- Closes a service opening in a robot's hollow link arm. Through it a fitter reaches the screws that hold the arm to its reducer.
- Datum: centre of the opening, on its machined rim. The opening is 164 mm across and the rim about 200 mm.
- The rim has six M5 threads, evenly spaced on a 180 mm circle.
- Carries no load beyond a knock or a hand leaning on it, but it moves with the arm, so weight counts.
- Oil mist and plastic dust outside; no water jets.
- Two openings per robot: 800 a year.

With no working load, a flat disc will do. It is cut by laser from 2 mm aluminium 5052-H32, which is light on a moving arm and doesn't rust. No forming tool is needed.

The disc is 196 mm across. It overlaps the opening by 16 mm all round and stays 2 mm inside the rim, so no edge stands out to catch a sleeve or a cable. The six holes are 5.5 mm, which lets M5 screws find their threads despite small errors of position. From each hole to the disc's edge there are still 5.2 mm of metal. The disc is the same from both sides and fits in any of six positions, so it can't be put on wrongly.

The model, in build123d:

```python
"""Link cover."""

from build123d import *

HERE = Location()
CLEAR = {3: 3.4, 4: 4.5, 5: 5.5, 6: 6.6, 8: 9, 10: 11, 12: 13.5, 16: 17.5, 20: 22}
STANDS, HANGS = (Align.CENTER, Align.CENTER, Align.MIN), (Align.CENTER, Align.CENTER, Align.MAX)


def up(z):
    return Pos(0, 0, z)


def spin(angle):
    return Rot(0, 0, angle)


def ring(at, circle, count, start=0):
    """Evenly spaced places on a pitch circle."""
    return [at * spin(start + 360 * k / count) * Pos(circle / 2, 0, 0) for k in range(count)]


def lifted(places, z):
    return [p * up(z) for p in places]


LINK_COVER_D = 196
LINK_COVER_T = 2
LINK_COVER_HOLES = ring(HERE, 180, 6)


def drilled(places, d, depth):
    with Locations(*places):
        Cylinder(d / 2, depth, align=HANGS, mode=Mode.SUBTRACT)


with BuildPart() as cover:
    Cylinder(LINK_COVER_D / 2, LINK_COVER_T, align=STANDS)
    drilled(lifted(LINK_COVER_HOLES, LINK_COVER_T), CLEAR[5], LINK_COVER_T)

result = cover.part
```
